Please design the support that holds a welding robot's torch cable away from the back of its turret. The turret offers a flat pad, 33 mm long and 28 wide, which slopes down to the rear at 45°. Measured from the pad's upper end along its centre line, there are M5 threads at 9 and 24 mm. The cable's strap is to be stopped 140 mm from that same end, by a small knob under the support, held by one M5 screw from above. Somebody will pull on it: allow 150 N at the knob, in any direction. Spatter and dust fall on it. 400 a year.

A flat strip does this without a bend, since the pad already has the slope. I make it 154 mm long, which leaves 14 mm beyond the knob's screw, and 28 mm wide like the pad.

Thickness follows from the pull. At the outer pad screw the lever is 140 − 24 = 116 mm, so 150 N gives 17.4 N m. Less the 5.5 mm hole, a 5 mm strip has a section modulus of 22.5 × 5² / 6 = 94 mm³, which means 186 MPa. In S355 that leaves nearly half the yield in hand; at 3 mm it would be over 500 MPa and the strip would bend.

It is laser-cut with its three holes. The corners have a 4 mm radius and the edges are tumbled, because hands and the cable touch them. Paint protects it.

The model, in CadQuery:

```python
"""Cable stay."""

import cadquery as cq

CLEAR = {3: 3.4, 4: 4.5, 5: 5.5, 6: 6.6, 8: 9, 10: 11, 16: 17.5}
STAY_T = 5
STAY_W = 28
STAY_L = 154
STAY_POINTS, STAY_EYE = [(9, 0), (24, 0)], (140, 0)

stay = (
    cq.Workplane("XY")
    .box(STAY_L, STAY_W, STAY_T, centered=(False, True, False))
    .edges("|Z")
    .fillet(4)
    .faces(">Z")
    .workplane(origin=(0, 0, STAY_T))
    .pushPoints([*STAY_POINTS, STAY_EYE])
    .hole(CLEAR[5])
)

result = stay
```
